Design the button that a finger presses on the roof of a small drone to switch it on. Heights are from the underside of the roof's guide collar:
- Guide: Ø6.4 bore, collar Ø8.6 outside.
- Roof surface: about 2.5 mm up. Pressed, the button should be flush with it.
- Switch: on the same axis, plunger tip 5.2 mm down, travel 0.25 mm.
- The button goes in from below before the roof is fitted. It must not fall out upward, and must never hold the switch pressed.
- Load: a finger's push, straight down.
- 60,000 a year, used dry.

It has to be captive, yet free on the switch. A flange of Ø8.2 below a Ø6 cap does the first: it cannot pass the Ø6.4 bore. With the button resting on the plunger, the flange lies 0.5 mm below the collar, so stacked tolerances of up to 0.5 mm cannot press the switch.

The cap's top stands 2.75 mm above the datum. After the 0.25 mm stroke it is at 2.5 mm, level with the roof. It has 0.2 mm of play a side in the bore.

A solid cap would sink as it cooled, so it is hollow: 1 mm walls, a 1.2 mm crown, and a Ø1.8 stem down the middle that reaches the plunger and carries the push in line.

ABS, moulded and parted at the flange. Being round, it can go in at any angle.

CAD program (FreeCAD, mm):

```python
"""Power button."""

import math

import FreeCAD as App
import Part
from FreeCAD import Vector

WALL = 1.0
BUTTON_D = 6
BUTTON_SEAT = 61.5
BUTTON_TOP = 64.25
BUTTON_PLAY = 0.5
BOARD_Z, BOARD_T = 48.5, 0.8
ROUNDING = 0.6

r, stem, flange = BUTTON_D / 2, BOARD_Z + BOARD_T + 7 - BUTTON_SEAT, -BUTTON_PLAY
top = BUTTON_TOP - BUTTON_SEAT
inside = [(0, stem), (0.9, stem), (0.95, top - 1.2), (r - 1.05, top - 1.2), (r - 1, flange - WALL)]
outside = [(r + 1.1, flange - WALL), (r + 1.1, flange), (r, flange)]
points = [Vector(x, 0, z) for x, z in inside + outside]

# The rounded top rim, tangent to the slanted side and the flat top
corner = Vector(r - 0.04, 0, top)
down = (points[-1] - corner).normalize()
inward = Vector(-1, 0, 0)
half = down.getAngle(inward) / 2
start = corner + down * (ROUNDING / math.tan(half))
middle = corner + (down + inward).normalize() * (ROUNDING / math.sin(half) - ROUNDING)
end = corner + inward * (ROUNDING / math.tan(half))

# Profile of (radius, height), revolved about Z
side = Part.makePolygon(points + [start])
rim = Part.Arc(start, middle, end).toShape()
closing = Part.makePolygon([end, Vector(0, 0, top), points[0]])
profile = Part.Face(Part.Wire(side.Edges + [rim] + closing.Edges))

result = profile.revolve(Vector(0, 0, 0), Vector(0, 0, 1), 360)
Part.show(result)
```
